- Draws cooling air through a small outrunner motor and throws it outward; turns with the motor's bell at up to 41,000 rpm.
- Datum: the bell's raised seat, z = 0, on the motor axis. The seat is 7.2 mm across, and the 15 mm bell face lies at z = −1 mm.
- Six 2 mm air holes in the bell face, on a 4.7 mm radius, the first at 30° from x.
- Two 2 mm drive pins stand at x = ±2.5 mm, and a 1.5 mm shaft in the centre.
- Two 1.9 mm lugs at y = ±2.5 mm end at z = 0.8 mm and can come 0.46 mm lower.
- A rubber disc 9.5 mm across rests on top, with its underside at z = 0.8 mm.
- Bracket walls stand 9.3 mm from the axis.
- Motor heat of about 80 °C; 400 a year.

Air leaves the bell through six holes, so six radial vanes stand on the bell face between them. They fill the 1 mm step beside the seat and run from 3.8 to 7.9 mm radius. A 0.8 mm plate, 16 mm across, closes them on top and turns the air outward. It clears the bracket by 1.3 mm.

The two drive pins pass through 2.1 mm holes, which centre the plate and carry it round. The lugs get 3 mm openings, because they dip into the plate when the shaft moves inward. A slot joins these openings across the motor shaft. Pin holes and slot have only 0.1 mm of play, to keep the plate centred, but powder-printed holes come out some tenths of a millimetre small, and the plate might not go on. So they are drilled to size after printing: the pin holes to 2.1 mm, and the middle of the slot to 1.6 mm.

At 41,000 rpm the rim runs at 34 m/s. The stress in a thin rim is density times speed squared, 1,000 × 34² = 1.2 MPa, which PA12 carries easily. Powder printing makes plate and thin vanes in one piece without supports.

CAD program (CadQuery, mm):

```python
"""Cooling impeller."""

import cadquery as cq

IMPELLER_D, IMPELLER_T, VANE_T, VANE_ROOT, VANES = 16, 0.8, 0.8, 3.8, 6  # on the bell: it draws air through the windings
DRIVE_PIN_D = 2
LUG_WAY = 3
MOTOR_SHAFT = 1.5
MOTOR_SEAT_H = 1
SEAT_CIRCLE = 5
DRIVE_PINS, DRIVE_LUGS = [(s * SEAT_CIRCLE / 2, 0) for s in (-1, 1)], [(0, s * SEAT_CIRCLE / 2) for s in (-1, 1)]

vanes = (
    cq.Workplane("XY")
    .polarArray(VANE_ROOT, 0, 360, VANES)
    .rect(IMPELLER_D / 2 - VANE_ROOT - 0.1, VANE_T, centered=(False, True))
    .extrude(-MOTOR_SEAT_H)
)

shaft_way = cq.Workplane("XY").rect(MOTOR_SHAFT + 0.1, SEAT_CIRCLE).extrude(IMPELLER_T)

impeller = (
    cq.Workplane("XY")
    .circle(IMPELLER_D / 2)
    .extrude(IMPELLER_T)
    .pushPoints(DRIVE_PINS)
    .circle(DRIVE_PIN_D / 2 + 0.05)  # prints small: drilled to 2.1
    .cutBlind(IMPELLER_T)
    .pushPoints(DRIVE_LUGS)
    .circle(LUG_WAY / 2)
    .cutBlind(IMPELLER_T)
    .cut(shaft_way)  # prints small: its middle is drilled to 1.6
    .union(vanes)
)

result = impeller
```
